A gold-coloured ring closes the front of a round clock case and holds its glass, with no screw in sight. Heights run forward from the drum's rim, which is 147.6 mm outside and 145.6 mm inside; the ring sits on it.

The domed glass is 138 mm across with a 220 mm outer radius. Foam behind presses it forward, and its front surface should stop 6.7 mm up, measured 65.6 mm from the axis. The dial's edge, 133.4 mm across, must be hidden from straight in front.

The dial carrier inside has a 141.4 mm rim for centring and three lugs, 120° apart, each 18° long and reaching out to 145.8 mm. They should hook the ring after a turn of about 17° and pull it onto the rim; their height will suit your sheet. A rib behind each lug stops the turn. A repairer must be able to undo it. 5,000 a year.

The window is 131 mm, which hides the dial's edge from straight in front and overlaps the glass by 3.5 mm all round. From there the sheet rises at 15° to a crest, drops to a step 146 mm across and ends in a 150 mm bead that covers the drum's edge. These bends also stiffen the thin ring.

At the back the sheet turns in to a flange with a 142 mm bore, 0.3 mm clear of the carrier's rim. Three milled notches, 4 mm wide, reach out to 146.4 mm and let the lugs through. They stop where the bend begins. After the turn each lug overlaps the flange by 1.9 mm.

It is 0.6 mm 5052 aluminium, spun with inside radii of 1.2 mm, twice the sheet. Both openings are smaller than the space between them, so the mandrel has to be split. Polishing and gold anodising come last, because bending would crack the anodised skin.

The part in FreeCAD (millimetres):

```python
"""Bezel; z = 0 is the dial's face, 3.5 mm behind the drum's rim."""

from math import cos, radians, sin, tan
import FreeCAD as App
import Part
from FreeCAD import Vector

CASE_D, STEP_D, WINDOW_D = 150, 146, 131  # the bezel's bead, step and opening
SKIRT_Z, STEP_Z, CREST_Z = 3.5, 7.2, 12.4  # its rear edge, step and front
STEP_SLOPE, FACE_SLOPE = 25, 15
BEZEL_T, BEZEL_BEND = 0.6, 1.2
FLANGE_D, NOTCH_R, NOTCH_W = 142, 71.2, 4  # its rear edge is turned in and notched for a bayonet
NOTCH_END = -1.1  # degrees; when the bayonet is shut, this end of each notch meets a rib
LUGS = 3
LUG_ARC = 18
WINDOW_Z = CREST_Z - (STEP_D - BEZEL_T - WINDOW_D) / 2 * tan(radians(FACE_SLOPE))  # middle of the bezel's sheet at the window
LUG_Z = SKIRT_Z + BEZEL_T


def line(start, end):
    """Straight edge between two points."""
    return Part.LineSegment(start, end).toShape()


def tangent_arc(start, tangent, end):
    """Arc that leaves its start along a unit tangent."""
    chord = end - start
    half = chord.Length / 2
    chord.normalize()
    lean = tangent + chord  # points from the start to the arc's middle
    return Part.Arc(start, start + lean * (half / lean.dot(chord)), end).toShape()


def shell(corners, wall, bend):
    """Sheet of one thickness, revolved from the (r, z) corners of its middle line."""
    points = [Vector(r, 0, z) for r, z in corners]
    runs = [(b - a).normalize() for a, b in zip(points, points[1:])]
    sides = [Vector(-u.z, 0, u.x) * (wall / 2) for u in runs]

    # where each bend starts and ends, with the half thickness to its side there
    bends = []
    for i, corner in enumerate(points[1:-1]):
        u, v = runs[i], runs[i + 1]
        setback = (bend + wall / 2) * tan(u.getAngle(v) / 2)
        bends.append((corner - u * setback, sides[i], corner + v * setback, sides[i + 1]))

    first, last = points[0] + sides[0], points[-1] - sides[-1]
    edges = []
    start = first
    for u, (a, m, b, n) in zip(runs, bends):
        edges += [line(start, a + m), tangent_arc(a + m, u, b + n)]
        start = b + n
    edges += [line(start, points[-1] + sides[-1]), line(points[-1] + sides[-1], last)]
    start = last
    for v, (a, m, b, n) in reversed(list(zip(runs[1:], bends))):
        edges += [line(start, b - n), tangent_arc(b - n, v * -1, a - m)]
        start = a - m
    edges += [line(start, points[0] - sides[0]), line(points[0] - sides[0], first)]
    sheet = Part.Face(Part.Wire(edges))
    return sheet.revolve(Vector(0, 0, 0), Vector(0, 0, 1), 360)


def bezel_line():
    """Window, crest, step, bead and flange."""
    step, bead, back = (STEP_D - BEZEL_T) / 2, (CASE_D - BEZEL_T) / 2, SKIRT_Z + BEZEL_T / 2
    front = [(WINDOW_D / 2, WINDOW_Z), (step, CREST_Z), (step, STEP_Z + (bead - step) * tan(radians(STEP_SLOPE))), (bead, STEP_Z)]
    return front + [(bead, back), (FLANGE_D / 2, back)]


def polar(radius, angle):
    """Point at a radius and an angle in degrees."""
    return Vector(radius * cos(radians(angle)), radius * sin(radians(angle)), 0)


inner, outer = NOTCH_R - NOTCH_W / 2, NOTCH_R + NOTCH_W / 2
middle, far_end = NOTCH_END - LUG_ARC / 2, NOTCH_END - LUG_ARC
outline = Part.Wire([
    Part.Arc(polar(outer, NOTCH_END), polar(outer, middle), polar(outer, far_end)).toShape(),
    tangent_arc(polar(outer, far_end), polar(1, far_end - 90), polar(inner, far_end)),
    Part.Arc(polar(inner, far_end), polar(inner, middle), polar(inner, NOTCH_END)).toShape(),
    tangent_arc(polar(inner, NOTCH_END), polar(1, NOTCH_END + 90), polar(outer, NOTCH_END)),
])
notch = Part.Face(outline).extrude(Vector(0, 0, LUG_Z + BEZEL_BEND))

bezel = shell(bezel_line(), BEZEL_T, BEZEL_BEND)
for i in range(LUGS):
    bezel = bezel.cut(notch.rotated(Vector(0, 0, 0), Vector(0, 0, 1), i * 360 / LUGS))

result = bezel
Part.show(result)
```
